A ground robot steers about two upright pins, and each pin's outer end turns in one of these, fixed to a 10 mm steel fork plate with a 60 mm bore and four M6 threads on a 76 mm circle. Take 0 as the outer face of the 1 mm shim on that plate, with outward positive. A 52 x 15 mm ball bearing lies at −9 to 6, and a 52 x 7 mm lip seal at −17.5 to −10.5. The 25 mm pin ends at 7. On the upper pin a 14 mm magnet carrier reaches 15, and a magnetic encoder, 42 mm across with two M3 screws on a 32 mm circle, reads the magnet from outside; the same part must serve both pins. Radial load peaks at 8 kN, in mud and rain. 200 a year.

The encoder has to see its magnet through this part, which rules out magnetic steel. I turn it from 6061-T6 and close the outer end, so that the only way in for water is past the seal.

The bearing's middle is at −1.5 mm, close to the fork plate, so the load goes nearly straight through a 4 mm wall into the plate's bore: 8 kN / (60 × 10) = 13 MPa. The 59.98 mm spigot and 51.97 mm bearing seat are cut in one chucking and share an axis. The flange is 92 mm across and 6 mm thick, with four 6.6 mm holes.

Inside, a 44 mm recess clears the pin by 1 mm. A 20 mm well goes on to 16 mm, 1 mm above the magnet carrier. That leaves a 2 mm roof under the encoder. Its M3 holes are 7.5 mm deep in 10 mm of metal, so they stay blind.

The part in build123d (millimetres):

```python
"""Yaw cap. A closed housing for bearing and seal; z = 0 is the face that lies on the shim."""

import math
from build123d import *

SHEET = 2
FORK_Z = 93
FORK_T = 10
YAW_BEARING, YAW_BEARING_Z, YAW_SEAL, SHIM_T = (25, 52, 15), 95, (35, 52, 7), 1  # 6205-2RS
YAW_SEAL_Z = YAW_BEARING_Z - YAW_SEAL[2] - 1.5
CAP_FACE, CAP_SPIGOT, CAP_FLANGE, CAP_FLANGE_T, CAP_BOLT_R, CAP_TOP = FORK_Z + FORK_T + SHIM_T, 60, 92, 6, 38, 122
CLEAR = {3: 3.4, 4: 4.5, 5: 5.5, 6: 6.6, 8: 9, 10: 11}
SEAT_TIGHT = 0.03


def sin(degrees):
    return math.sin(math.radians(degrees))


def cos(degrees):
    return math.cos(math.radians(degrees))


def polar(r, degrees):
    return r * cos(degrees), r * sin(degrees)


def ring(r, count, start=0, z=0):
    return [Pos(*polar(r, start + 360 * k / count), z) for k in range(count)]


def outline(points, plane=Plane.XY, radius=0):
    with BuildSketch(plane) as sketch:
        area = sum(a[0] * b[1] - a[1] * b[0] for a, b in zip(points, [*points[1:], points[0]]))
        Polygon(*(points if area > 0 else points[::-1]), align=None)
        if radius:
            fillet(sketch.vertices(), radius)
    return sketch.sketch


def half_section(*points):
    """The half section of a turned piece from (radius, z) corners; a third number chamfers that corner."""
    path = []
    for before, (r, z, *size), after in zip([points[-1], *points], points, [*points[1:], points[0]]):
        here = Vector(r, z)
        path += [tuple(here + (Vector(other[:2]) - here).normalized() * size[0])[:2] for other in (before, after)] if size else [(r, z)]
    return outline(path, Plane.XZ)


def holes(places, d, depth=SHEET + 1):
    with Locations(*places):
        Hole(d / 2, depth)


seat, spigot, flange = (YAW_BEARING[1] - SEAT_TIGHT) / 2, CAP_SPIGOT / 2 - 0.01, CAP_FLANGE / 2
mouth, floor, top = YAW_SEAL_Z - CAP_FACE, YAW_BEARING_Z + YAW_BEARING[2] - CAP_FACE, CAP_TOP - CAP_FACE
with BuildPart() as part:
    revolve(half_section((seat, mouth, 0.5), (spigot, mouth, 1), (spigot, 0), (flange, 0, 0.5), (flange, CAP_FLANGE_T, 1), (31, CAP_FLANGE_T),
                         (31, top, 1.5), (0, top), (0, top - 2), (10, top - 2), (10, floor + 2), (22, floor + 2), (22, floor), (seat, floor)), Axis.Z)
    holes(ring(CAP_BOLT_R, 4, 45), CLEAR[6], CAP_FLANGE_T)
    holes(ring(16, 2, 0, top), 3, 7.5)  # for the encoder

result = part.part
```
